- Lower half of an IP67 switch box on a valve actuator, hosed down in use. Heights run from its bracket, angles about the shaft.
- Bracket: 22 mm centre hole; four M5 bolts on 42 mm at 75° and every 90°, reaching 8 mm in.
- Shaft: 11.95 mm, turning 90°, with an O-ring at 4 to 6.7 mm for a 12 mm bore. A 14 mm bush, 10 long, ends at 25 mm.
- Switches and terminals sit at 27 mm: M3 at (-11.1, -22.9), (11.1, -33.2) and (±24, 25); M4 earth at (-27, -22).
- Cover: seam at 30 mm, smooth 105 mm bore to 35.5, then M104x1.5 to 44. It is backed off up to one turn; an M3 screw at 135°, 59.6 mm out, then reaches 5 mm below the seam.
- Cables: M20x1.5 at 90° and 180°.
- A post stands 65 mm from the axis.
- 3,000 a year.

Everything that enters this box is a possible leak, which shapes most of the casting. The M5, M3 and M4 threads are all blind: the M5 holes end at 12.9 mm, under an inner floor at 20 mm.

- **Process:** die-cast A380. Posts, bosses and ribs come out of the die, and 3,000 a year pays for it. Bores, threads and seats are machined, the rest is powder coated.
- **Cover seal:** a groove of 101 mm in the 105 mm bore leaves 2.0 mm for a 2.5 mm cord, a 20 % squeeze. It starts 1.5 mm above the seam, one thread pitch, so it still seals with the cover a turn back.
- **Cable entries:** they are centred at 14 mm, below the floor. A pocket behind each leads the wires up, and about 8 mm of thread remains in its wall.
- **Floor:** 4 mm thick, with eight radial ribs under it round the shaft's boss.
- **Outside:** two lugs let a spanner hold the base while the cover is turned. The locking screw's ear reaches 63 mm from the axis.

The part in FreeCAD (millimetres):

```python
"""Box base."""

import math
import FreeCAD as App
import Part
from FreeCAD import Vector

UP = Vector(0, 0, 1)
DOWN = Vector(0, 0, -1)
PITCH = {3: 0.5, 4: 0.7, 5: 0.8, 6: 1, 8: 1.25}
BOX_TURN = -30
BOX_R = 56.5
BOX_FLOOR = 16
BOX_SEAM = 30
BOX_PCD = 42
BOX_THREAD, BOX_THREAD_PITCH, BOX_SPIGOT, BOX_ROOM_R, ENTRY_R, ENTRY_Z, ENTRY_FACE = 104, 1.5, 43, 47, 54, 14, 53.3  # entries M20x1.5
INDEX_ANGLE, INDEX_R, INDEX_W, INDEX_H = 135, 59.6, 6.8, (5, 7)  # ears on base and cover for the screw that clocks and locks the cover
SHAFT_D = 12
SHAFT_BOSS = 25
POST_Z = 27
SWITCH_Y = -28
STRIP_Y = 25
STRIP_X = 24
EARTH = (-27, -22)
SWITCH_HOLES = [(-11.1, 5.15), (11.1, -5.15)]


def outline(corners):
    """A wire from corners (u, v), or (u, v, radius) where they are rounded."""
    ends, arcs = [], []
    for i, (u, v, *rounding) in enumerate(corners):
        corner = Vector(u, v, 0)
        if not rounding:
            ends.append((corner, corner))
            arcs.append(None)
            continue
        radius = rounding[0]
        back = (Vector(*corners[i - 1][:2]) - corner).normalize()
        ahead = (Vector(*corners[(i + 1) % len(corners)][:2]) - corner).normalize()
        half = back.getAngle(ahead) / 2
        start = corner + back * (radius / math.tan(half))
        end = corner + ahead * (radius / math.tan(half))
        middle = corner + (back + ahead).normalize() * (radius / math.sin(half) - radius)
        ends.append((start, end))
        arcs.append(Part.Arc(start, middle, end).toShape())
    edges = []
    for i, arc in enumerate(arcs):
        if arc:
            edges.append(arc)
        edges.append(Part.makeLine(ends[i][1], ends[(i + 1) % len(ends)][0]))
    return Part.Wire(edges)


def turned(profile):
    """Revolves corners (radius, height) about Z."""
    face = Part.Face(outline(profile)).rotated(Vector(0, 0, 0), Vector(1, 0, 0), 90)
    return face.revolve(Vector(0, 0, 0), UP, 360)


def rectangle(length, width, radius):
    x, y = length / 2, width / 2
    return outline([(-x, -y, radius), (x, -y, radius), (x, y, radius), (-x, y, radius)])


def slot(length, width):
    r = width / 2
    x = length / 2 - r
    return Part.Wire([
        Part.makeLine(Vector(-x, -r, 0), Vector(x, -r, 0)),
        Part.Arc(Vector(x, -r, 0), Vector(x + r, 0, 0), Vector(x, r, 0)).toShape(),
        Part.makeLine(Vector(x, r, 0), Vector(-x, r, 0)),
        Part.Arc(Vector(-x, r, 0), Vector(-x - r, 0, 0), Vector(-x, -r, 0)).toShape(),
    ])


def tapered(z, height, taper, length, width, radius=None):
    """A drafted block that narrows away from z; a slot if no corner radius is given."""
    wires = []
    for level, inset in ((z, 0), (z + height, abs(height) * math.tan(math.radians(taper)))):
        size = length - 2 * inset, width - 2 * inset
        wire = slot(*size) if radius is None else rectangle(*size, radius - inset)
        wire.translate(Vector(0, 0, level))
        wires.append(wire)
    return Part.makeLoft(wires, True, True)


def around(shape, radius, angles):
    """Copies of a shape at a radius, turned to each angle about Z."""
    return [shape.translated(Vector(radius, 0, 0)).rotated(Vector(0, 0, 0), UP, a) for a in angles]


def polar(radius, angle):
    return radius * math.cos(math.radians(angle)), radius * math.sin(math.radians(angle))


def on_circle(pcd, start=45):
    return [polar(pcd / 2, start + 90 * k) for k in range(4)]


def groove(radius, floor, z, width):
    return [(radius, z), (floor, z), (floor, z + width), (radius, z + width)]


def hole(at, along, d, depth, **more):
    return dict(at=Vector(*at), along=Vector(*along), d=d, depth=depth, **more)


def tapped(at, along, size, length):
    return hole(at, along, round(size - PITCH[size] + 0.01, 1), length + 2 * PITCH[size], tap=size, tap_depth=length)


def drilled(part, holes):
    """Cuts holes with their drill points, and threads at the major diameter."""
    for h in holes:
        r, depth = h["d"] / 2, h["depth"]
        profile = [(r, depth), (0, depth + (0 if h.get("flat") else 0.6 * r))]
        if "tap" in h:
            profile = [(0, 0), (h["tap"] / 2, 0), (h["tap"] / 2, h["tap_depth"]), (r, h["tap_depth"])] + profile
        else:
            profile = [(0, 0), (r, 0)] + profile
        mouth = App.Placement(h["at"], App.Rotation(UP, h["along"]))
        part = part.cut(turned(profile).transformed(mouth.toMatrix()))
    return part


BOX_SEAL = (BOX_THREAD / 2, BOX_THREAD / 2 - 1.5, BOX_SEAM + BOX_THREAD_PITCH, 3.15)  # it still seals with the cover a whole turn back
BOX_POSTS = [(u, SWITCH_Y + v) for u, v in SWITCH_HOLES] + [(s * STRIP_X, STRIP_Y) for s in (1, -1)]
BOX_FEET = on_circle(BOX_PCD, 45 - BOX_TURN)
BOX_HOLES = [*[tapped((u, v, 0), UP, 5, 10) for u, v in BOX_FEET], *[tapped((u, v, POST_Z), DOWN, 3, 6) for u, v in BOX_POSTS], tapped((*EARTH, POST_Z), DOWN, 4, 6.5),
             hole((*polar(INDEX_R, INDEX_ANGLE), BOX_SEAM), DOWN, 3.4, INDEX_H[0] + 1)]
ENTRY_ANGLES, BOX_BUSH = (90, 180), (14, 10)
ENTRIES = [hole((*polar(ENTRY_R, a), ENTRY_Z), (*polar(-1, a), 0), 18.5, 14.5, tap=20, tap_depth=12) for a in ENTRY_ANGLES]
ENTRY_SEATS = [hole(h["at"], h["along"], 24.5, ENTRY_R - ENTRY_FACE, flat=True) for h in ENTRIES]


def index_ear(z, height, angle, root):
    ear = tapered(z, height, 1.5, INDEX_R - root + INDEX_W, INDEX_W)
    return around(ear, (root + INDEX_R) / 2, [angle])


machined = True

floor = BOX_FLOOR + 4
base = turned([(0, 0), (11, 0, 1), (11.5, BOX_FLOOR, 1.5), (51.5, BOX_FLOOR, 3), (52, BOX_SEAM - 3, 1), (BOX_R - 0.2, BOX_SEAM - 3, 1), (BOX_R, BOX_SEAM), (BOX_THREAD / 2, BOX_SEAM),
               (BOX_THREAD / 2, BOX_SPIGOT - 1), (BOX_THREAD / 2 - 1, BOX_SPIGOT), (0, BOX_SPIGOT)])

# spanner lugs
lug = tapered(BOX_SEAM - 2, BOX_FLOOR + 2 - BOX_SEAM, 1.5, 8, 16, 2)
base = base.fuse(around(lug, 52, (270, 360))).removeSplitter()

# cable entries
entry = tapered(BOX_SEAM - 2, 2.5 - BOX_SEAM, 1, 24, 28, 3)
base = base.fuse(around(entry, ENTRY_R - 12, ENTRY_ANGLES)).removeSplitter()

foot_h = BOX_FLOOR + 1
foot_r = 6 - foot_h * math.tan(math.radians(2))
base = base.fuse([Part.makeCone(foot_r, 6, foot_h, Vector(u, v, 0)) for u, v in BOX_FEET]).removeSplitter()

# ribs
rib = tapered(BOX_FLOOR + 1, 2 - BOX_FLOOR, 2, 19, 4)
base = base.fuse(around(rib, 17, [45 - BOX_TURN + 45 * k for k in range(8)])).removeSplitter()

base = base.fuse(index_ear(BOX_SEAM, -INDEX_H[0], INDEX_ANGLE, BOX_THREAD / 2)).removeSplitter()

base = base.cut(turned([(0, SHAFT_BOSS), (11, SHAFT_BOSS), (11.3, floor, 1), (BOX_ROOM_R - 0.8, floor, 2), (BOX_ROOM_R, BOX_SPIGOT), (0, BOX_SPIGOT)]))
pocket = tapered(floor + 3, -floor, 2, 12, 21, 4)
for tool in around(pocket, ENTRY_R - 14.5, ENTRY_ANGLES):
    base = base.cut(tool)

posts = [Part.makeCone(4.3, 4, POST_Z - floor + 1, Vector(u, v, floor - 1)) for u, v in [*BOX_POSTS, EARTH]]
base = base.fuse(posts).removeSplitter()

if machined:
    base = base.cut(turned(groove(*BOX_SEAL)))
    base = base.cut(Part.makeCylinder(SHAFT_D / 2, SHAFT_BOSS))
    base = base.cut(Part.makeCylinder(BOX_BUSH[0] / 2, BOX_BUSH[1], Vector(0, 0, SHAFT_BOSS - BOX_BUSH[1])))
    base = drilled(base, BOX_HOLES + ENTRIES + ENTRY_SEATS)

result = base
Part.show(result)
```
